A sight's stem, 3.96 mm thick, slides in a tube of 4.0 mm bore, and the shooter would see that play as a wandering aim. Please design what takes it up, pushing the stem forward with about 9 N over its whole 10.5 mm of travel.

There is a seat in the stem's rear: 13 mm long overall, 2.0 mm wide, with round ends. Its flat floor lies 1.1 mm behind the stem's axis, which leaves 0.9 mm to the bore on the centre line and less toward the sides. The seat carries the part along. The bore is smooth and greased there, and some powder fouling must be expected. We need 400 a year.

With under a millimetre of depth, a bowed strip is the simplest spring that fits: its ends stand on the seat's floor and its middle rubs the bore. It is cut from 0.3 mm hard spring strip and given one bend, so it needs no heat treatment.

It is 11 mm long, the straight part of the seat, and 1.8 mm wide. The bore is round, so the strip's edges touch first, where only 0.69 mm is left above the floor. The shape drawn is the fitted one, bent 8.2 degrees in all, with a 3 mm radius in the middle.

Formed 6 degrees further when free, it is pressed down by 0.29 mm. As a beam on two ends that gives 48 × 206,000 × 0.00405 × 0.29 / 11³ = 8.7 N. The stress is 8.7 × 11 / 4 / 0.027 = about 890 MPa, which hard strip stands.

CAD program (FreeCAD, mm):

```python
"""Stem spring. Its ends stand on z = 0."""

from math import cos, radians, sin, tan

import FreeCAD as App
import Part
from FreeCAD import Vector

SPRING_L = 11
SPRING_W = 1.8
SPRING_T = 0.3
SPRING_BEND = 8.2
SPRING_R = 3

slope = radians(SPRING_BEND / 2)
rise = SPRING_L / 2 * tan(slope)
bend_z = rise - SPRING_R / cos(slope)  # centre of the bend
outer_r = SPRING_R + SPRING_T

y = -SPRING_W / 2
inner = [
    Vector(-SPRING_L / 2, y, 0),
    Vector(-SPRING_R * sin(slope), y, bend_z + SPRING_R * cos(slope)),
    Vector(0, y, bend_z + SPRING_R),
    Vector(SPRING_R * sin(slope), y, bend_z + SPRING_R * cos(slope)),
    Vector(SPRING_L / 2, y, 0),
]
outer = [
    Vector(SPRING_L / 2 + SPRING_T * sin(slope), y, SPRING_T * cos(slope)),
    Vector(outer_r * sin(slope), y, bend_z + outer_r * cos(slope)),
    Vector(0, y, bend_z + outer_r),
    Vector(-outer_r * sin(slope), y, bend_z + outer_r * cos(slope)),
    Vector(-SPRING_L / 2 - SPRING_T * sin(slope), y, SPRING_T * cos(slope)),
]

profile = Part.Wire([
    Part.LineSegment(inner[0], inner[1]).toShape(),
    Part.Arc(inner[1], inner[2], inner[3]).toShape(),
    Part.LineSegment(inner[3], inner[4]).toShape(),
    Part.LineSegment(inner[4], outer[0]).toShape(),
    Part.LineSegment(outer[0], outer[1]).toShape(),
    Part.Arc(outer[1], outer[2], outer[3]).toShape(),
    Part.LineSegment(outer[3], outer[4]).toShape(),
    Part.LineSegment(outer[4], inner[0]).toShape(),
])

result = Part.Face(profile).extrude(Vector(0, SPRING_W, 0))
Part.show(result)
```
